A lamp tube has two long bays in its back. In each, a light-diffusing polycarbonate window fills most of the opening, and this part frames it and completes the tube's round shape.

Datum: the tube's axis and the middle of the bay.

- Tube: outer radius 12.3 mm, inner 11 mm. The bay is 193 mm long, with flat lands 7.5 mm above the axis.
- Under the front land is a rib, 0.8 mm thick, whose edge is 7.6 mm from the centre plane.
- Window: 183 mm long, from 3.8 mm in front of the centre plane to the rear land, where it snaps in by itself.
- The window has a 1 mm flange, 2 mm wide, along its front and both ends. It lies under this part and must be joined to it for good, without glue.
- No visible screws.
- Indoor use, close to LEDs.
- 100,000 a year, two per lamp.

A lasting joint without glue means a weld, which calls for the window's own plastic. So the frame is polycarbonate too, moulded, with a slide for the barbs.

It continues the tube's wall, from 11 to 12.3 mm radius. The window reaches the rear land, so the frame has only three sides: a band along the front and an arm 4.5 mm wide at each end. The window's flange lies under all three. At 192.4 mm long it has 0.3 mm of play at each end of the bay, and the window has 0.2 mm at each end of the frame.

Five hooks, each 8 mm long and 42 mm apart, hold the front edge down along its length. Each has a 0.4 mm barb that catches under the rib with 0.15 mm to spare, and a sloped tip that leads it in. The rear edge needs none, because the welded window snaps in there.

CAD program (FreeCAD, mm):

```python
"""Rear cover."""

import FreeCAD as App
import Part
from FreeCAD import Vector

COLLAR_BORE, TUBE_PLAY, TUBE_WALL = 25, 0.4, 1.3
TUBE_R = (COLLAR_BORE - TUBE_PLAY) / 2
TUBE_IN = TUBE_R - TUBE_WALL
COVER_L = 193
LAND_Z = 7.5
WINDOW_L, WINDOW_Y, COVER_W = 183, -3.8, 19
COVER_PLAY = 0.6
WINDOW_PLAY = 0.4
CATCH_Y, CATCH_Z = 7.6, 6.7  # ribs that the covers snap under
HOOK_L, HOOK_PITCH, HOOKS, HOOK_T, HOOK_Z, BARB, BARB_PLAY = 8, 42, 5, 1, 4.9, 0.4, 0.15


def along_x(points, length):
    """An outline of (y, z), drawn out evenly to both sides."""
    corners = [Vector(-length / 2, y, z) for y, z in points]
    outline = Part.makePolygon(corners + corners[:1])
    return Part.Face(outline).extrude(Vector(length, 0, 0))


def arch(inner, outer, length):
    """A length of the tube's wall, above the lands that the covers lie on."""
    above = Part.makeBox(
        length + 2, COVER_W, TUBE_R, Vector(-length / 2 - 1, -COVER_W / 2, LAND_Z)
    )
    start = Vector(0, 0, -length / 2)
    tube = Part.makeCylinder(outer, length, start).cut(Part.makeCylinder(inner, length, start))
    return tube.rotated(Vector(0, 0, 0), Vector(0, 1, 0), 90).common(above)


def hooks(side):
    """Barbs that catch under the tube's ribs."""
    root, tip, ledge = CATCH_Y - 0.05, CATCH_Y + BARB, CATCH_Z - BARB_PLAY
    outline = [
        (root + HOOK_T, LAND_Z),
        (root, LAND_Z),
        (root, ledge),
        (tip, ledge),
        (tip, ledge - 0.3),
        (root - 0.2, HOOK_Z),
        (root - HOOK_T, HOOK_Z),
        (root - HOOK_T - 0.1, LAND_Z + 1.9),
    ]
    hook = along_x([(side * y, z) for y, z in outline], HOOK_L)
    return [
        hook.translated(Vector((i - (HOOKS - 1) / 2) * HOOK_PITCH, 0, 0))
        for i in range(HOOKS)
    ]


window = Part.makeBox(
    WINDOW_L + WINDOW_PLAY,
    2 * TUBE_R,
    2 * TUBE_R + 1,
    Vector(-(WINDOW_L + WINDOW_PLAY) / 2, WINDOW_Y, 0),
)

cover = arch(TUBE_IN, TUBE_R, COVER_L - COVER_PLAY).cut(window)
result = cover.multiFuse(hooks(-1)).removeSplitter()
Part.show(result)
```
